An ultrasonic ranger on a small robot car looks left and right by up to 90°, and this part joins it to the servo's horn. From the pan axis and the horn's top face: two M2 screws hold the horn at x ±14.5, and a screw with a 5.6 mm head on the axis must stay reachable from above. The ranger board, 45 mm wide, spans heights 3 to 22, with its front face 17.5 mm ahead of the axis and M1.6 holes at x ±20.5, heights 5 and 20. Two 16 mm transducers stick out forward at x ±12.7, height 12, and plugs reach back from the board to just past the axis. A circuit board with pins up to 1 mm below the horn's top begins 22.5 mm behind the axis, so the part must pass over it. The turning head weighs about 25 g. Make 2,000 a year, for indoor use.

Nothing may hang below the horn's top where the head swings over the pins, so the base is a flat plate on the horn and everything else folds upward. A 25 g head hardly loads it; 1.5 mm 5052-H32, laser cut and bent, is stiff enough and needs no tooling.

Two ears, 10 mm wide and 22 high, stand at the front and hold the board from before. They are scalloped 0.4 mm clear of the transducers, which leaves at least 4.9 mm of metal across each ear, holes deducted. The board's lower edge is at 3 mm, just where the bend ends, so it lies flat. Between the ears the base runs forward as a flat tongue, with 1.5 mm reliefs so that the bends don't tear.

A 7 mm hole on the axis passes the horn screw's head. The lower M1.6 holes lie about 1 mm from the bend, so the ears' holes are drilled after folding. A rear wall, 39 × 23 mm, has six more holes.

The model, in build123d:

```python
"""Sensor bracket."""

import math
from build123d import *

SHEET, BEND_R = 1.5, 1.5
DECK_HOLE = 3.2
HORN_SCREW_X = 14.5
BRACKET_W, BRACKET_FRONT, BRACKET_BACK = 56.6, -19, 12
EAR_W, EAR_H, EAR_HOLE_X, EAR_HOLE_ZS, RELIEF = 10, 22, 24.2, (6, 16), 1.5
BACK_W, BACK_H, BASE_REAR = 39, 23, 7.5
BACK_HOLES = [(10, 18, 3.2), (3, 12, 2.4), (16, 12, 2.4)]  # x on both sides, z, diameter
BASE_HOLES = [(23, 1.5, 3.2), (23, -8.5, 3.2), (HORN_SCREW_X, 0, 2.4)]  # x on both sides, y, diameter
HORN_ACCESS = 7
RANGER_W, RANGER_EDGES, RANGER_Z = 45, (-10, 9), 12  # the top and bottom edges, from the transducers' centres
RANGER_SCREW_IN, RANGER_HOLE = 2, 1.8
CAN_X = 12.7
TRANSDUCER_D = 16
BRACKET_LINE = [(BRACKET_BACK, BACK_H), (BRACKET_BACK, 0), (BRACKET_FRONT, 0), (BRACKET_FRONT, EAR_H)]
BEND_OUT = BEND_R + SHEET
RANGER_OUTLINE = [(-RANGER_W / 2, RANGER_EDGES[0]), (RANGER_W / 2, RANGER_EDGES[0]), (RANGER_W / 2, RANGER_EDGES[1]), (-RANGER_W / 2, RANGER_EDGES[1])]
RANGER_SCREWS = [(x - math.copysign(RANGER_SCREW_IN, x), y - math.copysign(RANGER_SCREW_IN, y)) for x, y in RANGER_OUTLINE]


def folded(line):
    """The section of a sheet whose outer face follows the line, with the metal on its right."""
    with BuildSketch(mode=Mode.PRIVATE) as section:
        with BuildLine():
            FilletPolyline(*line, radius=BEND_OUT)
            offset(amount=SHEET, side=Side.RIGHT)
        make_face()
    return section.sketch


def holes(table):
    with BuildSketch(mode=Mode.PRIVATE) as pattern:
        for d, places in table.items():
            with Locations(*places):
                Circle(d / 2)
    return pattern.sketch


def bracket_ears():
    """The two ears seen from the front, scalloped round the transducers."""
    with BuildSketch(mode=Mode.PRIVATE) as ears:
        with Locations(((BRACKET_W - EAR_W) / 2, 0)):
            Rectangle(EAR_W, EAR_H, align=(Align.CENTER, Align.MIN))
        fillet(ears.vertices().group_by(Axis.Y)[-1], 2.5)
        with Locations((CAN_X, RANGER_Z)):
            Circle(TRANSDUCER_D / 2 + 0.4, mode=Mode.SUBTRACT)
        mirror(about=Plane.YZ)
    return ears.sketch


def bracket_back():
    with BuildSketch(mode=Mode.PRIVATE) as back:
        Rectangle(BACK_W, BACK_H, align=(Align.CENTER, Align.MIN))
        fillet(back.vertices().group_by(Axis.Y)[-1], 2)
    return back.sketch


def bracket_base():
    """The flat between the bends, with a tongue between the ears."""
    front, rear, ear = BRACKET_FRONT + BEND_OUT, BRACKET_BACK - BEND_OUT, BRACKET_W / 2 - EAR_W
    with BuildSketch(mode=Mode.PRIVATE) as base:
        Polygon((0, BRACKET_FRONT), (ear - RELIEF, BRACKET_FRONT), (ear - RELIEF, front + RELIEF), (ear, front + RELIEF), (ear, front), (BRACKET_W / 2, front),
                (BRACKET_W / 2, BASE_REAR), (BACK_W / 2, BASE_REAR), (BACK_W / 2, rear), (0, rear), align=None)
        fillet([v for v in base.vertices() if math.isclose(v.Y, front + RELIEF)], 0.7)
        fillet(base.vertices().group_by(Axis.X)[-1].sort_by(Axis.Y)[-1], 2)
        mirror(about=Plane.YZ)
    return base.sketch


def both_sides(table):
    found = {}
    for x, y, d in table:
        found.setdefault(d, []).extend([(x, y), (-x, y)])
    return found


EAR_HOLES = {**both_sides([(EAR_HOLE_X, z, DECK_HOLE) for z in EAR_HOLE_ZS]), RANGER_HOLE: [(x, RANGER_Z - y) for x, y in RANGER_SCREWS]}
BASE_PATTERN = {**both_sides(BASE_HOLES), HORN_ACCESS: [(0, 0)]}

with BuildPart() as bracket:
    extrude(Plane.XZ.offset(-BRACKET_FRONT) * bracket_ears(), amount=BEND_OUT, dir=(0, 1, 0))
    extrude(Plane.XZ.offset(-BRACKET_BACK) * bracket_back(), amount=BEND_OUT, dir=(0, -1, 0))
    extrude(bracket_base(), amount=SHEET, dir=(0, 0, 1))
    extrude(Plane.YZ * folded(BRACKET_LINE), amount=BRACKET_W, both=True, mode=Mode.INTERSECT)  # the bends
    with Locations((0, BRACKET_FRONT, 0)):  # the tongue stays flat
        Box(BRACKET_W - 2 * (EAR_W + RELIEF), BEND_OUT, SHEET, align=(Align.CENTER, Align.MIN, Align.MIN))
    extrude(Plane.XZ.offset(-BRACKET_FRONT) * holes(EAR_HOLES), amount=SHEET, both=True, mode=Mode.SUBTRACT)
    extrude(Plane.XZ.offset(-BRACKET_BACK) * holes(both_sides(BACK_HOLES)), amount=SHEET, both=True, mode=Mode.SUBTRACT)
    extrude(holes(BASE_PATTERN), amount=SHEET, both=True, mode=Mode.SUBTRACT)

result = bracket.part
```
